This is the moving lid of a pump's exhaust valve. It must lift at about 15 mbar, let the air out sideways and shut by itself when the pump stops. Heights are from the valve seat.
- Seat: flat, from 15.6 to 20 mm diameter.
- Crown round the seat: bore 21.4 mm, rim 3.3 mm high, 28 mm across.
- Pin: steel, 3 mm, knurled, pressed in from below. It slides in a guide whose top is at −5.5, and pulls down with 0.25 N.
- Felt ring: 27.5 × 18 × 2.5 mm, glued underneath to damp the hiss. It must not touch the crown's rim.
- A control knob stands beside the valve, 20 mm from its axis.

Lift is 4 mm. The exhaust may reach 115 °C. Requirement: 10,000 a year.

At 15 mbar only about 0.3 N lifts the lid, so it must be light. A moulding in PA6-GF30 is light and keeps its shape in hot exhaust; a heat run should confirm that at 115 °C.

A skirt, 18 mm in diameter and 1.4 mm thick, shuts on the seat. Between it and the crown's bore remains a ring 1.7 mm wide for the air.

The plate's underside is 6.4 mm above the seat: 3.3 mm of rim, 2.5 mm of felt and 0.6 mm to spare. Such felt varies by some 0.3 mm in thickness, which leaves 0.3 mm for the glue. With only 0.1 mm to spare, a thick ring would land on the rim and hold the skirt off its seat. The skirt also centres the felt. The plate is 29 mm in diameter, to cover the felt, and 2.5 mm thick.

A 6 mm post, 9.5 mm long, has a 2.97 mm socket, 9 mm deep, that grips the pin. Its wall is 1.5 mm, close to the skirt's. It ends 2.4 mm above the guide, so it can't hold the valve open.

The part in build123d (millimetres):

```python
"""Blow-off cap. The valve plate: its skirt shuts on the seat, and the exhaust lifts it together with the felt.

z points up from the face on which the valve is screwed down; the valve seat is at z = 17.5.
"""

from build123d import *

CROWN_H = 20.8
FELT_GAP = 3.1  # room for a thick felt ring and its glue
CAP_D = 29
CAP_T = 2.5
BLOW_SEAT = 17.5
SKIRT_D = 18
SKIRT_T = 1.4
POST_D = 6
POST_L = 9.5
SOCKET_L = 9
PIN_D = 3
PIN_GRIP = 0.03
CAP_Z = CROWN_H + FELT_GAP
SOCKET_Z = CAP_Z - POST_L + SOCKET_L  # upper end of the pin


def turn(*profile, mode=Mode.ADD):
    """Revolves (radius, z) points about z; a third number rounds that corner."""
    with BuildSketch(Plane.XZ) as half:
        Polygon(*[p[:2] for p in profile], align=None)
        for r, z, corner in (p for p in profile if len(p) == 3):
            fillet(half.vertices().sort_by_distance((r, z, 0))[0], corner)
    revolve(half.sketch.faces(), Axis.Z, mode=mode)


bore, inside = (PIN_D - PIN_GRIP) / 2, SKIRT_D / 2 - SKIRT_T
with BuildPart() as cap:
    turn((0, SOCKET_Z), (bore, SOCKET_Z), (bore, CAP_Z - POST_L), (POST_D / 2, CAP_Z - POST_L), (POST_D / 2 + 0.1, CAP_Z, 0.5),
         (inside - 0.1, CAP_Z, 0.5), (inside, BLOW_SEAT), (SKIRT_D / 2 - 0.1, BLOW_SEAT), (SKIRT_D / 2, CAP_Z), (CAP_D / 2, CAP_Z),
         (CAP_D / 2 - 0.05, CAP_Z + CAP_T, 0.3), (0, CAP_Z + CAP_T))

result = cap.part
```
